A camera drone carries its battery on a thin plate below the main plate. This part keeps the two plates apart at each corner.
- Gap between the plates: 5 mm, for screw heads and the battery straps.
- One M3 screw passes through each corner and is tightened to 0.8 N m, about 1,300 N.
- The lower plate's corner ears are 8 mm wide, centred on the screw. The part must bear on them fully.
- The battery and its plate pull on the screw with about 7 N a corner at 4 g.
- Outdoor use in dry weather.
- 600 a year.

The screw carries the battery, so this part only has to stand the screw's own squeeze without shortening. A plain round spacer does that.

I turn it from 6061-T6 bar: 5 mm long, 6 mm outside, with a 3.2 mm hole for the M3 screw. At 6 mm it stays inside the 8 mm ear with 1 mm to spare all round.

The edges are broken by 0.2 mm, which leaves a bearing face 5.6 mm across, or 16.6 mm² around the hole. The screw's 1,300 N makes about 80 MPa there, well under the 240 MPa or so at which the alloy yields. A plastic spacer would creep under that pressure and let the screw go slack. The part is anodised against weather, and both ends are alike, so it cannot go in the wrong way round.

The part in OpenSCAD (millimetres):

```openscad
// Hanger.

$fn = 96;

M3_CLEAR = 3.2;
SPACER_D = 6;
HANGER_L = 5;

outside = SPACER_D;
bore = M3_CLEAR;
length = HANGER_L;
edge = 0.2;

r = outside / 2;

rotate_extrude()
    polygon([
        [bore / 2, 0],
        [r - edge, 0],
        [r, edge],
        [r, length - edge],
        [r - edge, length],
        [bore / 2, length]
    ]);
```
